- Job: holds one track's gearmotor to the side of a small robot's frame. The two sides are the same assembly turned half round.
- Datum: motor axis; x toward the frame's middle, y up.
- Motor: 25 mm across, face flat against the plate; boss 7 mm across, 2.5 long; two M3 threads, 5 deep, 17 mm apart. On one side of the robot they lie along x. On the other the motor is turned clockwise by 135 degrees, seen from outside, to bring its socket clear.
- Frame: a side beam whose end is at x = 16, with M4 holes at x = 24 and 40, y = 0 and 16. Its outer face is flush with the motor's face.
- A turning hub starts 8.5 mm outside the motor's face.
- Loads: 40 N on the wheel when a pupil leans on the robot, 25 mm outside the motor's face; 0.25 N m of torque.
- Other kit pieces use 4.2 mm holes on an 8 mm grid.
- Yearly need: 4,000.

Everything this plate touches lies in one plane, so it is a flat laser-cut piece with no bend. 5052-H32 sheet is light and takes anodising.

The thickness is 3 mm. The motor's 2.5 mm boss then stays inside its 7.2 mm pilot hole, and an M3 x 6 screw has 3 mm left for the motor's thread. Strength doesn't decide it: 40 N at about 24 mm twists a 39 mm high plate with roughly 8 MPa.

Two pairs of 3.2 mm holes, one along x and one turned clockwise by 135 degrees, let the same plate serve both sides. Neighbouring holes keep 3.3 mm of metal between them. Four 4.2 mm holes meet the side beam in a 16 mm square, which carries the motor's torque with about 6 N a screw. Two more at (±8, 16) are on the grid for other builds. A rounded ear at x = -16 has one 3.2 mm hole. The outer corners have a 4 mm radius, for hands.

CAD program (CadQuery, mm):

```python
"""Drive plate."""

import cadquery as cq

GRID = 8
KIT_HOLE = 4.2  # clears M4
M3_HOLE = 3.2
SHEET_R = 4
AXLE_Y, AXLE_Z, WHEELBASE = 52, 35, 128
MOTOR_PILOT = 7.2
MOTOR_HOLES = 17
FAR_MOTOR_TURN = -135  # clockwise from outside: the motor's socket then points down and toward the frame's middle
EAR_R, EAR_AT = 4, 2 * GRID  # the ear's radius less 1, and its distance from the motor's axis
MIDDLE_Y = AXLE_Y + WHEELBASE / 2
FRAME_Z = AXLE_Z + GRID  # middle of the beams
FRAME_ROWS = (FRAME_Z - GRID, FRAME_Z + GRID)
CROSS_Y = (MIDDLE_Y - 5 * GRID, MIDDLE_Y + 5 * GRID)
CORNER = CROSS_Y[0] - AXLE_Y  # from an axle to the nearest cross beam
DRIVE_PLATE_T, DRIVE_PLATE_FRONT, DRIVE_PLATE_REAR, DRIVE_PLATE_BELOW, DRIVE_PLATE_ABOVE = 3, 15, 48, 13, 26

DRIVE_PLATE_SCREWS = [(CORNER + k * 2 * GRID, z - AXLE_Z) for k in (0, 1) for z in FRAME_ROWS]

ear = cq.Workplane("XY").center(-EAR_AT, 0).circle(EAR_R + 1).extrude(DRIVE_PLATE_T)

plate = (
    cq.Workplane("XY")
    .box(
        DRIVE_PLATE_FRONT + DRIVE_PLATE_REAR,
        DRIVE_PLATE_BELOW + DRIVE_PLATE_ABOVE,
        DRIVE_PLATE_T,
        centered=False,
    )
    .translate((-DRIVE_PLATE_FRONT, -DRIVE_PLATE_BELOW, 0))
    .edges("|Z")
    .fillet(SHEET_R)
    .union(ear)
    .faces(">Z")
    .workplane(origin=(0, 0, 0))
    .pushPoints([(-EAR_AT, 0)])
    .hole(M3_HOLE)
    .pushPoints([(0, 0)])
    .hole(MOTOR_PILOT)
)
for turn in (0, FAR_MOTOR_TURN):
    plate = plate.polarArray(MOTOR_HOLES / 2, turn, 360, 2).hole(M3_HOLE)

plate = plate.pushPoints([*DRIVE_PLATE_SCREWS, (-GRID, 2 * GRID), (GRID, 2 * GRID)]).hole(KIT_HOLE)

result = plate
```
